A glazing robot carries its counterweight as loose steel plates on both sides of a narrow spine. We need the bar that holds them; two bars carry the load, at equal height and 314 mm apart. The plates' centre of gravity lies between them, 40 mm from the front one.

Measure from the spine's middle. The spine is two 10 mm plates with outer faces at ±48 mm. Six 20 mm ballast plates lie against each face, so each stack ends at ±168 mm. They are slid on from the side, weigh 132 kg a side, and must not rattle on rough ground; allow 3 g. A 4 mm end cap will close each stack. Holes in spine and ballast will be cut to suit your bar. It works outdoors, and we need 400 a year.

Each end of the bar is a short cantilever. The front bar takes 274 / 314 = 87% of a stack. At 3 g that is 132 x 9.81 x 3 x 0.87 = 3.4 kN, acting 60 mm out from the spine: 203 N m. A 30 mm round bar bears 77 MPa there, which S355 takes easily and which leaves room for kerb knocks.

One bar runs right through both spine plates and is welded to them, so the two sides balance each other and nothing can work loose. It is sawn from round stock and needs no turning.

Its length is 330 mm, not 336. Each end stops 3 mm inside its stack, so that the cap bears on the outer plate and not on the bar, and the screw clamps all six plates. The ends are tapped M10, 20 mm deep, for that screw. Plates can then be taken off with one key.

CAD program (CadQuery, mm):

```python
"""Ballast bar."""

from math import radians, tan
import cadquery as cq

slab_t = 20
pitch_of = {3: 0.5, 4: 0.7, 5: 0.8, 6: 1, 8: 1.25, 10: 1.5, 12: 1.75, 16: 2, 20: 2.5}
pin_d = 30
spine_half = 48
ballast_count = 6
ballast_draw = 3
ballast_half = spine_half + ballast_count * slab_t


def port(d, depth, core, bottom):
    """A thread down from z = 0, in a drilled hole that goes on to bottom and ends in the drill's point."""
    return (
        cq.Workplane("XZ")
        .polyline([
            (0, 0),
            (d / 2, 0),
            (d / 2, -depth),
            (core / 2, -depth),
            (core / 2, -bottom),
            (0, -bottom - core / 2 * tan(radians(31))),
        ])
        .close()
        .revolve(360, (0, 0), (0, 1))
    )


def tapped(d, depth):
    """A blind thread, with its tap drill two pitches deeper."""
    return port(d, depth, round(d - pitch_of[d], 1), depth + 2 * pitch_of[d])


def make_ballast_bar():
    half = ballast_half - ballast_draw
    thread = tapped(10, 20).translate((0, 0, half))
    return (
        cq.Workplane("XY")
        .circle(pin_d / 2)
        .extrude(half, both=True)
        .cut(thread)
        .cut(thread.rotate((0, 0, 0), (1, 0, 0), 180))
    )


result = make_ballast_bar()
```
